- A vertical member in the end panel of a dog crate. It is part of the infill and also carries one of the panel's hinges.
- Datum: the axis of the fixed 4 mm hinge rail, with the panel upright. "In" is toward the crate's inside.
- Four 4 mm panel rails cross 4.3 mm in, at heights of 26, 134.8, 243.6 and 352.3 mm. Other infill lies on their inner side.
- The panel's top wire, 4 mm, is 9.9 mm in and 461.1 mm up. This member passes on its inner side.
- The panel swings inward by about 90 degrees. The rail has no free end.
- A tray slides past 9.6 mm below the datum.
- Load: 15 N outward at mid-span, 25 N outward on the hinge.
- Washed often; 200,000 a year.

The rail cannot be threaded, so the foot of the wire is bent to an open eye of 180 degrees and closed to 285 degrees round the rail at assembly. It keeps 0.3 mm of play all round. The eye reaches 5.8 mm below the rail's axis and clears the tray by 3.8 mm.

Steel wire of 3.5 mm is soft enough to close and strong enough: 15 N over a 109 mm span gives about 97 MPa, and 25 N on the eye, 26 mm below the lowest rail, about 154 MPa.

The shank lies inside the rails, which puts it too far in for the eye. Below the lowest rail it is cranked outward by 3.7 mm over 7 mm of height, so that the eye centres on the hinge rail. Above the highest rail it leans in to pass behind the top wire. All three bends have a 6 mm radius.

It is welded to the four rails and the top wire, then plated with the panel.

The model, in CadQuery:

```python
"""Hinge upright. It lies behind the rails and the top wire, and is cranked so that its eye centres on the hinge rail.
The origin is level with the hinge rail's axis but 4.3 mm in from it, in the plane of the panel rails; +Y points in, +Z up."""

from math import cos, radians, sin
import cadquery as cq

FRAME, RAIL, FILL, HOOK_D = 4, 3.5, 2.2, 2.5
SINK = 0.3
TOUCH, HOOK_TOUCH = (FRAME + FILL) / 2, (FRAME + HOOK_D) / 2  # from a frame wire to a thin wire that only bears on it
FLUSH = (FRAME - RAIL) / 2  # the foot lies this far outside the plane of the panel rails, to centre the eye
MESH = TOUCH - SINK  # infill
STOUT = (FRAME + RAIL) / 2 - SINK  # rail wire across frame wire
TIP, CHAMFER = 1.5, 0.3  # a wire runs this far past its last weld, and its end is chamfered
CORNER = 6
BEND = 4
PLAY = 0.3
GAP = 0.2  # where a springy panel takes up the tolerance
RING = 285
SLEEVE_SPAN = 8.5  # from wire to wire: room for two layers of infill when folded
WALL_X = 225
WALL_Z = 69
ROOF_X = WALL_X - SLEEVE_SPAN
WALL_H = WALL_X + ROOF_X
ROOF_Z = WALL_Z + WALL_H
REST_Z = ROOF_Z - HOOK_TOUCH + SINK
END_TOP, TOP_IN = REST_Z - HOOK_TOUCH - GAP, 2 * MESH  # the top wire lies inside the other infill, but outside this upright
RAIL_Z = [WALL_Z + n * (END_TOP - WALL_Z) / 4 for n in range(4)]
CRANK = 7
HINGE_Z = 43


def ring(d, wrap):
    """Ends a wire that runs downward in a round eye, about a frame wire along x."""
    radius = (d + FRAME) / 2 + PLAY
    points = [
        cq.Vector(0, -FLUSH - radius + radius * cos(radians(a)), -radius * sin(radians(a)))
        for a in (0, wrap / 2, wrap)
    ]
    return cq.Edge.makeThreePointArc(*points)


top = cq.Vector(0, TOP_IN + STOUT, END_TOP - HINGE_Z)
waist = cq.Vector(0, STOUT, RAIL_Z[3] + BEND - HINGE_Z)
knee = WALL_Z - HINGE_Z - RAIL
tip = top + (top - waist).normalized() * TIP

shank = cq.Wire.makePolygon(
    [
        tip,
        waist,
        cq.Vector(0, STOUT, knee),
        cq.Vector(0, -FLUSH, knee - CRANK),
        cq.Vector(0, -FLUSH, 0),
    ]
).fillet(CORNER)
path = cq.Wire.assembleEdges([*shank, ring(RAIL, RING)])

result = (
    cq.Workplane(cq.Plane(origin=tip, xDir=(1, 0, 0), normal=waist - tip))
    .circle(RAIL / 2)
    .sweep(path)
    .faces("%PLANE")
    .edges()
    .chamfer(CHAMFER)
)
```
